- Fixed axle of a star wheel that rolls on a tree stem to measure its length.
- Datum: outer face of one of the two arm plates that carry it.
- Stack along the axis: 8 mm plate, 2 mm washer, 15 mm wide ball bearing with a 25 mm bore, 2 mm washer, 8 mm plate; 35 mm in all. The holes in the plates are 25 mm.
- The bearing's inner ring must stand still.
- Frame walls stand 32.5 mm beyond each arm plate; the arm's end play lets it slide 1 mm toward either.
- Load: about 0.6 kN from the arm's spring, plus knocks from branch stubs. The wheel turns at up to 620 rpm.
- Bark, water and frost.
- One per head, 60 heads a year.

The bearing sets the diameter, and 0.6 kN is little for a 25 mm shank; the axle's real task is to clamp the stack. It is turned from 42CrMo4, induction hardened on the shank, ground to 24.94 mm and zinc plated.

The shank is 34.5 mm long against a stack of 35 mm. The nut therefore presses on the arm plate, and through the washers on the inner ring, which can't creep round. A full-length shank could stop the nut before the ring was tight.

The M20 thread is 30 mm long: enough for a washer and a tall locknut, and still 2.5 mm short of the frame wall, or 1.5 mm when the arm has slid toward it. The head is 34 mm across and only 6 mm high, with flats 30 mm apart to hold it while the nut is tightened.

CAD program (CadQuery, mm):

```python
"""Wheel axle."""

import cadquery as cq

STOUT = 15
WALL = 8
SMALL_PIN, PIN_PLAY, PIN_NIP = 25, 0.06, 0.5
head, high, thread, length = 34, 6, 20, 30  # head, its height, thread, thread length
flats = 30
WHEEL_SHIM = 2
WHEEL_GAP = STOUT + 2 * WHEEL_SHIM

# A pin with a head on z = 0 and a thread for a locknut; its shank is short of the grip by the nip, so that the nut draws the fork tight.
grip = WHEEL_GAP + 2 * WALL
r, shoulder, tip = (SMALL_PIN - PIN_PLAY) / 2, PIN_NIP - grip, -grip - length

# (radius, z) points, to be revolved about Z.
blank = (
    cq.Workplane("XZ")
    .polyline([
        (0, high), (head / 2 - 1, high), (head / 2, high - 1), (head / 2, 0),
        (r, 0), (r, shoulder + 1), (r - 1, shoulder),
        (thread / 2, shoulder), (thread / 2, tip + 1.5), (thread / 2 - 1.5, tip), (0, tip),
    ])
    .close()
    .revolve(360, (0, 0, 0), (0, 1, 0))
)

# Two flats, for a spanner or a keeper, between these heights.
sides = (
    cq.Workplane("XY")
    .pushPoints([(side * flats * 3 / 4, 0) for side in (-1, 1)])
    .rect(flats / 2, 2 * flats)
    .extrude(high)
)

result = blank.cut(sides)
```
